Two of these hold a lamp's steel bar 6 to 10 mm below its ceiling plates and lead two 3.2 mm cables up from the bar. Below, each sits in a 9 mm hole in the bar's 1.2 mm wall, and nothing may stand into the bar's bore; above, it passes 10.3 mm holes in 2.5 mm of sheet, then a 2.5 mm washer and a 4 mm lamp nut, M10 x 1. The worst pull is 160 N, the post also carries the earth connection, cable entries need at least 0.5 mm of rounding under IEC 60598-1, and 40,000 are made a year for dry rooms.

Two 3.2 mm cables side by side need 6.4 mm, so the bore is 7 mm. That leaves the neck thin, and the thread relief, 8.6 mm across, is its weakest place: 160 N over 19.6 mm² is 8 MPa. Mild steel has ample reserve for side knocks, conducts the earth and can be silver-brazed to the bar.

The post is turned from bar. An 8.8 mm spigot enters the 9 mm hole with room for the braze and ends flush with the wall's inner face. A 13 mm body, 8 mm high, gives a shoulder at each end: one on the bar, one under the sheets.

Sheets and washer take 5 mm of the 11 mm neck and the nut 4 mm, so 2 mm is left over. The relief lets the threading tool run out before the shoulder. Both mouths of the bore are rounded by 0.7 mm.

The part in CadQuery (millimetres):

```python
"""Post. Both mouths are rounded by more than the 0.5 that IEC 60598-1 asks of a cable entry."""

import cadquery as cq

LAMP_D = 10
RELIEF_D, RELIEF_W, LEAD_IN = 8.6, 1.1, 0.6
POST_D = 13
POST_H = 8
BAR_WALL, POST_STUB, POST_BORE, MOUTH_R, SPIGOT_HOLE, BRAZE_PLAY = 1.2, 11, 7, 0.7, 9, 0.2
SPIGOT_D = SPIGOT_HOLE - BRAZE_PLAY

r, bore, top = LAMP_D / 2, POST_BORE / 2, POST_H + POST_STUB
section = [
    (bore, -BAR_WALL), (SPIGOT_D / 2, -BAR_WALL), (SPIGOT_D / 2, 0), (POST_D / 2, 0), (POST_D / 2, POST_H), (RELIEF_D / 2, POST_H),
    (RELIEF_D / 2, POST_H + RELIEF_W), (r, POST_H + RELIEF_W), (r, top - LEAD_IN), (r - LEAD_IN, top), (bore, top),
]
post = (
    cq.Workplane("XZ")
    .polyline(section).close()
    .revolve(360, (0, 0, 0), (0, 1, 0))
    .edges("%CIRCLE").edges(cq.selectors.RadiusNthSelector(0))
    .fillet(MOUTH_R)
)

result = post
```
